- Joins one end of a tubular bow handle to a grill's domed lid.
- Lid: outside radius 226.9 mm, steel 0.9 mm thick. One M5 × 10 screw comes from inside, square to the surface, through two thin washers; this point is the datum.
- Tube: 30 mm outside, 28 mm bore. Its axis passes through the datum at 46° to the screw, and it ends 25 mm from the datum. A 3 mm hole in one wall, 7 mm from that end, takes a spring pin 6 mm long.
- The tube must not turn or pull off, and the joint should look continuous.
- Load: half of a 30 N lift, 137 mm in front of the lid: 2.1 N·m.
- Hot lid, rain, hands and detergent.
- 200,000 a year; the same piece serves both ends.

A slanting tube has to meet a curved shell, in heat that rules out ordinary plastics. At 200,000 a year die casting gives that shape directly, in aluminium A380, with chrome plating against the weather.

The foot is 56 mm across and hollowed to the lid's radius, so it bears all over. With 28 mm from screw to edge, 2.1 N·m pulls the screw with only about 75 N. The screw threads into an 8 mm floor.

From the foot a stub rises along the tube's axis, 30 mm across at its end, flush with the tube. Beyond it a 14 mm long spigot enters the bore. It is turned and knurled to 28.05 mm, a light press fit, and a 3 mm cross hole takes the pin, which locks the tube.

The inside is cored from the spigot's end, with 1.5° of draft, down to the floor. That leaves a wall of about 2.2 mm at the tip and avoids a thick lump that would cast porous.

CAD program (FreeCAD, mm):

```python
"""Handle collar. z is the tube's axis; the base lies aslant on the lid."""

import FreeCAD as App
import Part
from FreeCAD import Vector
from math import cos, degrees, radians, sin, sqrt, tan

lid_t = 0.91
lid_r = 226
dome_z = 820
handle_d = 30
handle_x = 123
handle_z = 877
handle_toe = 10
collar_d, collar_h, collar_stub = 56, 6, 25
spigot_d = 28.05
spigot_l = 14
spigot_lead = 0.8
collar_floor = 8
cross_pin_d = 3
dome_r = lid_r + lid_t


def post(x, y, d, root, tip, taper=0.5):
    """A drafted boss or core pin, d across at its tip."""
    way = 1 if tip > root else -1
    length = abs(tip - root)
    return Part.makeCone(
        d / 2 + length * tan(radians(taper)), d / 2, length, Vector(x, y, root), Vector(0, 0, way)
    )


def edges_at(body, z):
    """The edges that lie wholly at height z."""
    return [e for e in body.Edges if abs(e.BoundBox.ZMin - z) < 0.01 and abs(e.BoundBox.ZMax - z) < 0.01]


# the angle between the lid's normal at the handle and the tube's axis
handle_rise = handle_z - dome_z
handle_out = Vector(handle_x, -sqrt(dome_r**2 - handle_x**2 - handle_rise**2), handle_rise)
handle_way = Vector(-sin(radians(handle_toe)), -cos(radians(handle_toe)), 0)
collar_tilt = handle_out.getAngle(handle_way)


def on_seat(body):
    """Lean an upright body over to the lid's normal."""
    return body.rotated(Vector(0, 0, 0), Vector(1, 0, 0), -degrees(collar_tilt))


r = collar_d / 2
base = Part.makeCylinder(r + 3, 3.5, Vector(0, 0, -4)).fuse(
    Part.makeCone(r + 3, r - 7, collar_h - 0.5, Vector(0, 0, -0.5))
)
base = base.makeFillet(5, edges_at(base, collar_h - 1))

# drafted oval rim, along the tube's axis
rim_y = r * cos(collar_tilt)
rim_top = Part.Ellipse(Vector(0, 0, r), r - 1, rim_y - 1)
rim_bottom = Part.Ellipse(Vector(0, 0, -r), r + 1, rim_y + 1)
rim = Part.makeLoft([Part.Wire(rim_top.toShape()), Part.Wire(rim_bottom.toShape())], True)

dome = Part.makeSphere(dome_r).rotated(Vector(0, 0, 0), Vector(0, 1, 0), 90).translated(Vector(0, 0, -dome_r))
below = Part.makeBox(100, 100, 50, Vector(-50, -50, -21 - 50))

spigot = Part.makeCylinder(spigot_d / 2, spigot_l, Vector(0, 0, collar_stub))
spigot = spigot.makeChamfer(spigot_lead, edges_at(spigot, collar_stub + spigot_l))

above_floor = Part.makeBox(120, 120, 100, Vector(-60, -60, collar_floor))
core = post(0, 0, spigot_d - 7, collar_stub + spigot_l, -10, 1.5).common(on_seat(above_floor))

screw_hole = Part.makeCylinder(5 / 2, 2 * (collar_floor + 1), Vector(0, 0, -collar_floor - 1))  # M5

# pins the tube to the spigot
cross_pin_hole = Part.makeCylinder(
    cross_pin_d / 2, 12, Vector(0, -handle_d / 2 - 6, collar_stub + spigot_l / 2), Vector(0, 1, 0)
)

result = (
    on_seat(base)
    .common(rim)
    .fuse(post(0, 0, handle_d, -20, collar_stub, 1))
    .cut(below)
    .cut(on_seat(dome))
    .fuse(spigot)
    .cut(core)
    .cut(on_seat(screw_hole))
    .cut(cross_pin_hole)
    .removeSplitter()
)
Part.show(result)
```
